Air and CO2 have to enter a stirred culture as small bubbles under the lower turbine. Please design the pipe that brings them there.

Heights are from the lid's top face. The pipe is fixed in a bush with a 6.1 mm bore, 29 mm from the stirrer's axis; the bush reaches from -14.5 to 12. Above it a gas hose for a 6 mm pipe is pushed on. The turbines are 45 mm across and the lower one's blades end at -206.5; the shaft ends at -210. The vessel's floor is at -250 in the middle. A plug with a 3.75 mm spigot, 4 mm long, will close the pipe's far end.

The smallest batch stands at about -204. Gas comes at 0.5 bar. The pipe must drain, because it is washed by hand and autoclaved at 121 °C. We make 300 vessels a year.

Bubbles should rise into the middle of the turbine, yet the pipe has to come down beside it. So it is one 316L tube, 6 x 1 mm, bent into an L. Its outside suits both bush and hose, and its 4 mm bore takes the plug.

The long leg passes the blade tips with 29 - 3 - 22.5 = 3.5 mm to spare. The bend starts 5.5 mm below the blades. Its radius of 14 mm is 2.3 diameters, enough to bend the tube without flattening it much.

The short leg runs at -226, in reach of the smallest batch, and 13 mm below the shaft. It crosses under the axis. Five 1 mm holes, 4 mm apart, are centred there, well inside the turbine's circle. Together they open 3.9 mm², against 12.6 mm² in the tube, so the gas divides fairly evenly.

The smallest batch is a miss: it wets only the lowest 206.5 - 204 = 2.5 mm of the blades, so the bubbles surface before the turbine can break them up. No change to the pipe mends that. For such a batch the lower turbine must be clamped 5 mm further down its shaft. Its blades then end at -211.5, still above the bend and 11.5 mm clear of the short leg.

The holes face down, so liquid drains out of the leg. The last one stays 2.5 mm clear of the plug. The top stands 34 mm above the lid, 22 mm of it free for the hose.

The model, in FreeCAD:

```python
"""Sparger, drawn upside down: z = 0 is its top end, 34 mm above the lid's top face, and z runs down into the vessel."""

import FreeCAD as App
import Part
from FreeCAD import Vector
from math import cos, radians, sin

PIPE_D = 6
PIPE_WALL = 1
SPARGER_HOLES = (21, 25, 29, 33, 37)
SPARGER_PATH = [246, (90, 14), 30]
DOWN = Vector(0, 0, -1)


def polar(r, angle):
    return Vector(r * cos(radians(angle)), 0, r * sin(radians(angle)))


def bent(path, d, wall=0):
    """Rod or tube that starts up the z axis and bends toward x."""
    section = Part.Face(Part.Wire(Part.makeCircle(d / 2)))
    if wall:
        bore = Part.Face(Part.Wire(Part.makeCircle(d / 2 - wall)))
        section = section.cut(bore).Faces[0]
    at, heading = Vector(), 90
    pieces = []
    for move in path:
        if isinstance(move, tuple):
            angle, radius = move
            centre = at + polar(radius, heading - 90)
            pieces.append(section.revolve(centre, Vector(0, 1, 0), angle))
            section = section.rotated(centre, Vector(0, 1, 0), angle)
            at, heading = centre + polar(radius, heading + 90 - angle), heading - angle
        else:
            step = polar(move, heading)
            pieces.append(section.extrude(step))
            section = section.translated(step)
            at += step
    return pieces[0].multiFuse(pieces[1:]).removeSplitter()


def hole(at, along, d, depth):
    """A drilled hole."""
    return Part.makeCylinder(d / 2, depth, at, along)


SPARGER_DROP = SPARGER_PATH[0] + SPARGER_PATH[1][1]
GAS_HOLES = [hole(Vector(x, 0, SPARGER_DROP + PIPE_D / 2), DOWN, 1, 2.5) for x in SPARGER_HOLES]

pipe = bent(SPARGER_PATH, PIPE_D, PIPE_WALL)
result = pipe.cut(GAS_HOLES)
Part.show(result)
```
